This plate ties the two guide beams of a forklift drum clamp together at one end and carries a cylinder's anchor. 300 a year, used outdoors.

Datum: frame centre on the plate's front face; x down, y towards this end.

- Beams in front: M16 screws at x = ±216, y = 250, 300 and 465, reaching 21 mm past the front face. Dowels 10 × 24 mm at x = ±216, y = 410, half in each part.
- Hooks behind: M16 screws at x = -233.5, y = 275, 330 and 385, and at x = 249, y = 265 and 305.
- The truck's carriage lies flat against the rear face, so nothing else may stand out there.
- Anchor welded to the front: foot from x = -126 to -19, outer face at y = 495.
- The cylinder pulls on the anchor with up to 38.8 kN and pushes with up to 43.6 kN, 65 mm ahead of the front face.
- Keep the mass down.

With the carriage flat against the back there is no room for nuts, so every screw has to hold in the plate itself. That sets the thickness: 22 mm of S355 takes the full 21 mm of screw, well over one diameter of thread for an M16. S355 also welds readily to the anchor.

The outline is a plain rectangle, 614 × 270 mm with 5 mm corners. It covers all the screw positions and ends at y = 495, level with the anchor's outer face. It is laser cut, then the eleven screw holes are tapped. The two dowel holes are blind, 15 mm deep for 12 mm of pin, and leave the rear face whole.

A round-ended cut-out, 130 mm wide and 200 mm deep, opens at the outer edge beside the anchor. It starts at x = -12, 7 mm clear of the anchor's foot, and takes 4.2 kg off the plate.

The model, in FreeCAD:

```python
"""Far back plate. z = 0 is its rear face; the front face, the brief's datum, is at z = 22."""

from math import radians, tan

import FreeCAD as App
import Part
from FreeCAD import Vector

frame_w = 990
back_t = 22
back_top, back_bottom = -300, 314
back_w = 270
back_r = 5
cutout_x, cutout_w, cutout_depth = 53, 130, 200
beam_x = 216
beam_screw_y = (465, 300, 250)
beam_screw_d = 16
dowel_y = 410
dowel_d = 10
dowel_hole_depth = 15
jig_point = 118
carriage_h = 407
hook_play = 1
upper_hook_x = -215
upper_screw_x, upper_screw_y = 18.5, (275, 330, 385)
lower_hook_x = upper_hook_x + carriage_h + hook_play
lower_hook_y = 285
hook_screw_x = 56
hook_screw_pitch = 40
SIDES = (-1, 1)
upper_screws = [(-upper_screw_x, s * y) for s in SIDES for y in upper_screw_y]


def drilled(d, depth, point=140):
    """The room that a drill leaves, from z = 0 downward."""
    tip = d / 2 / tan(radians(point / 2))
    shank = Part.makeCylinder(d / 2, depth, Vector(0, 0, -depth))
    return shank.fuse(Part.makeCone(0, d / 2, tip, Vector(0, 0, -depth - tip)))


def back_blank(side):
    """A back plate, about the frame's middle; side -1 is the near one."""
    end, x = side * frame_w / 2, side * cutout_x
    inner = end - side * back_w
    blank = Part.makeBox(back_bottom - back_top, back_w, back_t, Vector(back_top, min(end, inner), 0))

    left, right = x - cutout_w / 2, x + cutout_w / 2
    arc_y = end - side * (cutout_depth - cutout_w / 2)
    outside = end + side * cutout_w / 2
    arc = Part.Arc(Vector(left, arc_y, 0), Vector(x, end - side * cutout_depth, 0), Vector(right, arc_y, 0))
    lines = Part.makePolygon([
        Vector(right, arc_y, 0),
        Vector(right, outside, 0),
        Vector(left, outside, 0),
        Vector(left, arc_y, 0),
    ])
    cutout = Part.Face(Part.Wire([arc.toShape()] + lines.Edges)).extrude(Vector(0, 0, back_t))
    blank = blank.cut(cutout)

    # the plate's four corners and the two at the cutout's mouth
    corners = [
        e for e in blank.Edges
        if abs(e.BoundBox.ZLength - back_t) < 0.001
        and min(abs(e.CenterOfMass.y - y) for y in (end, inner)) < 0.001
    ]
    return blank.makeFillet(back_r, corners)


def back_holes(side):
    """Tapped holes and dowel holes."""
    tapped = [(s * beam_x, side * y) for s in SIDES for y in beam_screw_y]
    tapped += [(lower_hook_x + hook_screw_x, side * lower_hook_y + s * hook_screw_pitch / 2) for s in SIDES]
    tapped += [(upper_hook_x + x, y) for x, y in upper_screws if side * y > 0]
    dowels = [(s * beam_x, side * dowel_y) for s in SIDES]
    return tapped, dowels


side = 1

tapped, dowels = back_holes(side)
holes = [Part.makeCylinder(beam_screw_d / 2, back_t, Vector(x, y, 0)) for x, y in tapped]
holes += [drilled(dowel_d, dowel_hole_depth, jig_point).translated(Vector(x, y, back_t)) for x, y in dowels]

result = back_blank(side).cut(holes)
Part.show(result)
```
